- A lit window in the toe of a toy robot's foot; 120,000 a year.
- Datum: the foot's centre plane, the sole's front face, the floor.
- Sole: a notch 33.8 wide in its front wall, with its bottom at height 8. The upper foot closes it at height 18.
- Upper foot: an opening 27.9 wide, from 4.9 to 10.7 behind the front face. The toe's skin there slopes from 23.7 high at 5 behind to 29.7 high at 10.6 behind.
- Lamp: 5 mm, facing forward, 24.5 high, with its tip 10.4 behind the front and 4.5 off centre.
- Roller: 16 in diameter, 5 wide, axis 11 behind the front and 8.8 high, 4.5 off centre. It must turn freely.
- The offset is to the other side in the other foot; one window must suit both.
- The toe meets walls at 0.22 m/s and falls from 0.9 m.

Lamp and roller both need the space behind the pane, so the window is a thin stepped shell, open at the back and underneath. The roller turns inside its lower part, about 1 mm behind the front pane.

It takes knocks and must pass light, so it is tinted polycarbonate, injection moulded with 1.7 mm walls. Being symmetric, one mould serves both feet. At sharp inside corners polycarbonate can crack in a fall, so they have a radius of 0.8 mm, about half the wall, and so does the corner outside where the upper pane rises from the step. The upper foot is hollow above the step, and clears that radius by 1 mm.

The lower pane is 33.6 mm wide and the upper one 27.6. That leaves a 3 mm shoulder each side under the upper foot, which traps the window on the sole without a screw. The lower pane lies 0.2 mm behind the sole's face, so the sole meets a flat wall first. The upper pane follows the toe's slope, 0.1 to 0.2 mm below the skin. For that its slope is drawn to a height of 29.5 at 10.6 behind the front; drawn to 30.2, it would stand about 0.3 mm proud at its top.

The open back leans 3.5 degrees, so that the mould's halves shut on each other at a slope and not by sliding.

CAD program (CadQuery, mm):

```python
"""Toe window. X = 0 is the foot's centre plane and Z = 0 the floor; the toe points to -Y, and the sole's front face is at Y = -63."""

import math
import cadquery as cq

FINE_DRAFT = 0.6  # degrees, on the walls along the pull
SHUT_LEAN = 3.5  # degrees, where the halves of a mould shut on each other
GAP = 0.15  # round a piece in its recess


def slope(degrees):
    return math.tan(math.radians(degrees))


SEAM_Z = 18
TOE_Y = -63
TOE_PANE_HALF = 16.8
TOE_PANE_Z = 8
TOE_PANE_T = 1.7
TOE_LIGHT_HALF, TOE_LIGHT = 13.8, ((-58, 23.6), (-52.4, 29.5))  # the upper pane, from its foot to its top
COVE = 0.8  # the radius of corners where a knock could start a crack

(front, foot), (back, top) = TOE_LIGHT


def prism(half, y0, y1, start, end):
    """A rectangle drawn out along the pull. It narrows from start to end by the draft."""
    return (
        cq.Workplane("XY", origin=(0, (y0 + y1) / 2, start))
        .rect(2 * half, y1 - y0)
        .extrude(end - start, taper=FINE_DRAFT)
    )


def toe_panes(inset):
    """The upper and lower blocks of the toe window's outside; with an inset, those of the hollow behind and under it."""
    above = (
        cq.Workplane(cq.Plane((0, front, foot), (1, 0, 0), (0, foot - top, back - front)))
        .workplane(offset=-inset)
        .rect(80, 80)
        .extrude(40)
    )
    upper = prism(TOE_LIGHT_HALF - inset, front + inset, back + 4, SEAM_Z - 1 - 2 * inset, top + 5).cut(above)
    lower = prism(TOE_PANE_HALF - inset, TOE_Y + 0.2 + inset, back + 4, TOE_PANE_Z - inset, SEAM_Z - 0.1 - inset)
    return upper, lower


# The open back leans, and the mould shuts on it.
behind = (
    cq.Workplane(cq.Plane((0, back - 2 * GAP, top), (1, 0, 0), (0, 1, slope(SHUT_LEAN))))
    .rect(80, 80)
    .extrude(20)
)
upper, lower = toe_panes(0)
window = upper.union(lower).cut(behind)

# where the upper pane rises from the step
step = SEAM_Z - 0.1
window = window.edges(
    cq.selectors.BoxSelector(
        (-TOE_LIGHT_HALF - 0.2, front - 0.2, step - 0.1),
        (TOE_LIGHT_HALF + 0.2, back + 2, step + 0.1),
        boundingbox=True,
    )
).fillet(COVE)

# a rounded hollow leaves rounded inside corners
for hollow in toe_panes(TOE_PANE_T):
    window = window.cut(hollow.edges().fillet(COVE))

result = window
```
